- Holds a safety scanner at the front left corner of a driverless warehouse robot, so that it sees both across the front and along the left flank.
- Datum: x forward from the base's front plate, y to the left from the middle of the plate's screw pair, z up from the scanner's mounting plane.
- Front plate: M5 threads at y ±24, z 21.
- Scanner: 70 x 70 x 82 with its window, 0.7 kg, hangs below z 0 with its axis at x 42, y 54. M5 threads at x 18 and 66, y 54.
- The robot's side skin is at y 42; the deck's underside is at z 42.
- Nothing may stand in the scanner's view below z 0.
- It must stay level through hard stops and vibration.
- Dry hall; 100 a year.

The scanner weighs little, but if it tilts, its field hits the floor or passes over someone lying there. So I design for stiffness and use 3 mm steel, laser cut and folded once. At 100 a year a brake press is all it needs.

A wall 30 high and 80 wide goes against the front plate with two M5 screws, and stays 12 mm below the deck. The shelf folds forward from its foot, 82 deep, and the scanner hangs under it, so all the metal is above its view.

The scanner's axis is 54 mm to the left of the wall's screws. The shelf therefore runs out sideways to y 94, past the scanner's edge at 89. This extension begins at x 10. The bend ends at x 7, so the brake only folds the straight 80 mm strip. The wall's holes end 11 mm from the bend, so folding doesn't pull them oval.

Two of the shelf's three free corners stand 52 mm outside the robot's skin at shin height, where square ones could cut someone walking past. So all three are rounded to a radius of 10 mm in the laser cut, and all edges are deburred.

CAD program (build123d, mm):

```python
"""Corner bracket."""

from build123d import *

SIDES = (-1, 1)  # right, left
CLEAR = {2: 2.4, 2.5: 2.9, 3: 3.4, 4: 4.5, 5: 5.5, 6: 6.6, 8: 9, 10: 11, 12: 13.5}  # ISO 273 clearance holes
HALF_WIDTH = 390
SHEET_T = 3  # sheet thickness
BEND_R = {2: 2, 3: 4}  # inside radius, by thickness
SCANNER_W = 70
SCANNER_Z = 194
SCANNER_SCREW = 24
SCANNER_WALL_Z = 215
SCANNER_Y = HALF_WIDTH + 12  # the scanners' axes stand outside the skins, so that each sees along a flank and across an end
SCANNER_FRONT_OUT = 42
CORNER_BRACKET_Y = 348
CORNER_R = 10  # the shelf's free corners stand where people walk past; all edges are deburred too
POST_TOP = 3052
CENTRE = [(0, 0)]


def outline(points, plane=Plane.XY, corner=fillet):
    """A polygon; a third number rounds that corner."""
    turning = sum(p[0] * q[1] - q[0] * p[1] for p, q in zip(points, [*points[1:], points[0]]))
    with BuildSketch(plane) as sketch:
        Polygon(*(p[:2] for p in (points if turning > 0 else points[::-1])), align=None)
        for p in points:
            if len(p) > 2:
                corner(sketch.vertices().sort_by_distance((*p[:2], 0))[0], p[2])
    return sketch.sketch


def folded(points, t, plane):
    """The section of a sheet whose outer face follows the points, with the metal on its left."""
    path, r = [Vector(p) for p in points], BEND_R[t]
    lefts = [(b - a).normalized().rotate(Axis.Z, 90) for a, b in zip(path, path[1:])]
    near, far = [points[0]], [tuple(path[0] + lefts[0] * t)[:2]]
    for p, a, b in zip(path[1:], lefts, lefts[1:]):
        turns_left = a.cross(b).Z > 0
        near.append((p.X, p.Y, r + t * turns_left))
        far.append((*tuple(p + (a + b) * (t / (1 + a.dot(b))))[:2], r + t * (not turns_left)))
    return outline([*near, points[-1], tuple(path[-1] + lefts[-1] * t)[:2], *far[::-1]], plane)


def block(x0, x1, y0, y1, z0, z1, mode=Mode.ADD):
    with Locations(((x0 + x1) / 2, (y0 + y1) / 2, (z0 + z1) / 2)):
        Box(abs(x1 - x0), abs(y1 - y0), abs(z1 - z0), mode=mode)


def through(d, points=CENTRE, plane=Plane.XY):
    with Locations(plane), Locations(*points):
        Hole(d / 2, depth=POST_TOP)


SCANNER_HOLES = [(0, s * SCANNER_SCREW) for s in SIDES]
FRONT_HEAD = Pos(SCANNER_FRONT_OUT, SCANNER_Y - CORNER_BRACKET_Y) * Rot(0, 0, 90)
head = FRONT_HEAD

half, (x, y, _) = SCANNER_W / 2 + 5, head.position
with BuildPart() as bracket:
    extrude(folded([(0, SCANNER_WALL_Z - SCANNER_Z + 9), (0, 0), (x + half, 0)], SHEET_T, Plane.XZ), half, both=True)
    block(x - half + 8, x + half, 0, y + half, 0, SHEET_T)
    free_corners = [(x + half, -half), (x + half, y + half), (x - half + 8, y + half)]
    fillet([bracket.edges().filter_by(Axis.Z).sort_by_distance((*p, 0))[0] for p in free_corners], CORNER_R)
    through(CLEAR[5], [(s * SCANNER_SCREW, SCANNER_WALL_Z - SCANNER_Z) for s in SIDES], Plane.YZ)
    through(CLEAR[5], SCANNER_HOLES, Plane(head))

result = bracket.part
```
